- Turns the lift shaft's rotation into a push on a rod; each rod end sits between two of these.
- Datum: the shaft's axis. The shaft's seat is 50.8 in diameter.
- The rod end's pin is 16 in diameter, 47 from the shaft's axis.
- The two cranks of a pair stand 28.5 apart, face to face.
- Motion: 37 degrees, from 55 degrees below the horizontal to just past straight down.
- Load on one crank: 14.5 kN along the rod at rated load, 20 kN at the relief valve; torque up to 0.6 kN m at rated load.
- Room: a floor plate's edge lies 51 ahead of the shaft's axis, just below the lowered pin.
- Indoors, no regreasing. The truck takes four, so 1,200 a year.

Pressure in the pin hole sets the thickness. In 12.7 mm plate, less the 0.5 mm lead-ins, 14.5 kN on a 16 mm pin gives 77 MPa, and about 107 at the relief valve. S355 takes that.

The outline is two circles joined by tangents: 40 radius round the shaft and 18 round the pin. That leaves 14 mm of steel round the shaft's hole and 10 round the pin's. At its lowest the eye reaches 45 ahead of the shaft's axis, 6 short of the floor plate.

A flat profile with two holes suits the laser. The shaft's hole is cut at 51.1, so the crank slides onto its seat and is welded there. The pin's hole is reamed to 16.

The model, in CadQuery:

```python
"""Crank."""

import math
import cadquery as cq


def polar(radius, angle, centre=(0, 0)):
    return (centre[0] + radius * math.cos(math.radians(angle)), centre[1] + radius * math.sin(math.radians(angle)))


T13 = 12.7
LEAD_IN = 0.5
ROCKER_SEATS = (60, 50.8)
ROCKER_BOSS = 40
CRANK_L = 47
CRANK_EYE = 18
ROD_END_D = 16
SIDE = "XZ"

seat = ROCKER_SEATS[1]
length = CRANK_L
eye = CRANK_EYE
hole = ROD_END_D
thickness = T13

# Direction from each centre to where the straight flanks touch the circles
turn = math.degrees(math.acos((ROCKER_BOSS - eye) / length))

plate = (
    cq.Workplane(SIDE)
    .moveTo(*polar(ROCKER_BOSS, turn))
    .threePointArc((-ROCKER_BOSS, 0), polar(ROCKER_BOSS, -turn))
    .lineTo(*polar(eye, -turn, (length, 0)))
    .threePointArc((length + eye, 0), polar(eye, turn, (length, 0)))
    .close()
    .moveTo(0, 0)
    .circle((seat + 0.3) / 2)
    .moveTo(length, 0)
    .circle(hole / 2)
    .extrude(thickness / 2, both=True)
)

# Chamfers the mouths of the reamed hole
result = plate.edges("%CIRCLE").edges(cq.selectors.RadiusNthSelector(0)).chamfer(LEAD_IN)
```
